A robot's load table tilts by 22 degrees about two pins at its front, and this part joins the table to one of them. Measured from the pin's axis, the underside of the steel table lies 43 mm above. The pin is a 16 mm shoulder screw in the hull's side, and between the hull and the screw's head there are 16 mm. A flanged plastic bush, 18 mm outside, with a flange 1 mm thick on the hull's side, goes between pin and part. A rubber track passes 41 mm below the axis. The lifting actuator pushes with up to 8 kN, so each hinge takes up to 4 kN, mostly along the table. The place is wet and dirty, and the movement slow. The need is 80 a year.

4 kN pulls along the table, 43 mm below the joint, so the joint must resist 172 N m. I give the lug a foot 94 mm long that reaches 70 mm to the rear of the pin. Its section there sees about 12 MPa.

A 10 mm S235 plate fits in the 16 mm gap with the bush's flange and some side play. It presses the bush's seat with 4,000 / (18 x 10) = 22 MPa. Below the pin the plate ends after 20 mm, rounded with an 18 mm radius. That leaves at least 11 mm of metal round the hole and 21 mm of air above the track.

The outline is laser-cut. The bush holes are reamed only after both lugs are welded on, in line across the table, because welding would pull finished holes out of line.

The model, in build123d:

```python
"""Hinge lug."""

import math
from build123d import *

TABLE = 4
DECK = 332
UNDERSIDE = DECK - TABLE
HINGE_Z = 285
HINGE_LUG = 10


def outline(*corners):
    """A face through corners (x, y); a third number rounds that corner, or bevels it if it is negative."""
    spots, runs = [Vector(c[0], c[1]) for c in corners], []
    for k, corner in enumerate(corners):
        here, size = spots[k], corner[2] if len(corner) > 2 else 0
        back, on = (spots[k - 1] - here).normalized(), (spots[(k + 1) % len(spots)] - here).normalized()
        half = math.acos(max(-1, min(1, back.dot(on)))) / 2
        reach = size / math.tan(half) if size > 0 else -size
        crown = here + (back + on).normalized() * (size / math.sin(half) - size) if size > 0 else None
        runs.append((here + back * reach, crown, here + on * reach))
    edges = []
    for (a, crown, b), following in zip(runs, runs[1:] + runs[:1]):
        if crown is not None:
            edges.append(Edge.make_three_point_arc(a, crown, b))
        elif (b - a).length > 1e-6:
            edges.append(Edge.make_line(a, b))
        if (following[0] - b).length > 1e-6:
            edges.append(Edge.make_line(b, following[0]))
    face = Face(Wire(edges))
    return face if face.normal_at().Z > 0 else -face


up = UNDERSIDE - HINGE_Z
with BuildPart() as lug:
    with BuildSketch():
        add(outline((-70, up), (-70, up - 8), (-12, -20, 18), (20, -20, 18), (24, up)))
        Circle(18 / 2, mode=Mode.SUBTRACT)
    extrude(amount=HINGE_LUG / 2, both=True)

result = lug.part
```
